A blow-moulded HDPE carboy needs an accurate threaded outlet, which its own wall can't give. Design that outlet as a separate part.

On the carboy side there is a flat seat 32 mm across with a 24 mm hole through a 3.5 mm wall. The joint is permanent, watertight and free of glue.

On the other side a removable tap screws on. Its socket has a 1-1/8-12 thread (28.6 mm, 2.12 pitch) and is 20.5 mm deep from rim to floor. On the floor lies a flat silicone ring, 18.5 mm bore, 26.6 outside and 4 thick, to be squeezed 20%. The tap's rim must then meet a solid stop, at about 2 N·m, so that nobody overtightens the ring. At that stop the tap's outlet must point straight down.

Reagents run through it at up to 3 kPa, by way of a 9 mm passage in the tap. Quantity: 20,000 a year.

HDPE is chosen because it can be hot-plate welded to the carboy's wall. A pilot of 23.75 mm centres the part in the 24 mm hole, and the foot, 32 mm across and 3 mm thick, gives the weld its ring. The weld melts away about 1 mm, which would leave only 1 mm of a 2 mm foot. The third millimetre is stock for it, on the carboy's side, so that 2 mm remains. The pilot stands 1.5 mm beyond the foot before the weld and 2.5 mm after it.

The foot's outer face is also the tap's stop. From there the thread runs 17.3 mm: the socket's 20.5 mm less the ring squeezed to 3.2 mm. Seal and stop are thus set by one moulded length. The angle at which the tap stops depends on where the thread starts, so the part is welded while it sits on a mandrel that has the socket's thread and stop, turned so that the outlet will point down.

The bore is 20 mm at the sealing end, far wider than the tap's passage, and opens slightly toward the carboy for draft. It leaves 4.3 mm of wall to the thread's crests.

Injection moulding suits the thread, which jaws form. The end face lies in one piece of steel, so that no seam crosses the seal.

The part in build123d (millimetres):

```python
"""Boss. A pilot for the body's port, a foot to weld, the spigot's hard stop, its thread and a seamless sealing face."""

from build123d import *

VALVE_X = -144
SOCKET_END = 56.5
BOSS_D = 28.6
BOSS_ROOT_D = 32
BOSS_BORE = 20
SOCKET_DEEP = 20.5
PORT_D, PILOT_H, WELD_T = 24, 2.5, 2  # the body's hole, and the boss's pilot and foot once welded
WELD_STOCK = 1  # more foot on the body's side, which the weld melts away
SEAL_T = 4
SQUEEZE = 0.2
BOSS_STOP = VALVE_X + SOCKET_END
BOSS_FOOT = BOSS_STOP + WELD_T
BOSS_END = BOSS_STOP - SOCKET_DEEP + SEAL_T * (1 - SQUEEZE)
PLAY = 0.25


def turned(points, rounds=(), inset=0):
    """A solid of revolution about Z from (radius, height) points; rounds are (point number, radius)."""
    with BuildPart() as part:
        with BuildSketch(Plane.XZ) as section:
            with BuildLine():
                Polyline(*points, close=True)
            make_face()
            for number, radius in rounds:
                fillet(section.vertices().sort_by_distance(points[number])[0], radius)
            if inset:
                mirror(about=Plane.YZ)
                offset(amount=-inset)
                split(bisect_by=Plane.YZ)
        revolve(axis=Axis.Z)
    return part.part


end, pilot = BOSS_FOOT - BOSS_END, (PORT_D - PLAY) / 2

result = turned([(BOSS_BORE / 2 + 0.5, -PILOT_H), (pilot, -PILOT_H), (pilot, -WELD_STOCK), (BOSS_ROOT_D / 2, -WELD_STOCK), (BOSS_ROOT_D / 2, WELD_T), (BOSS_D / 2, WELD_T), (BOSS_D / 2, end), (BOSS_BORE / 2, end)], [(6, 1)])
```
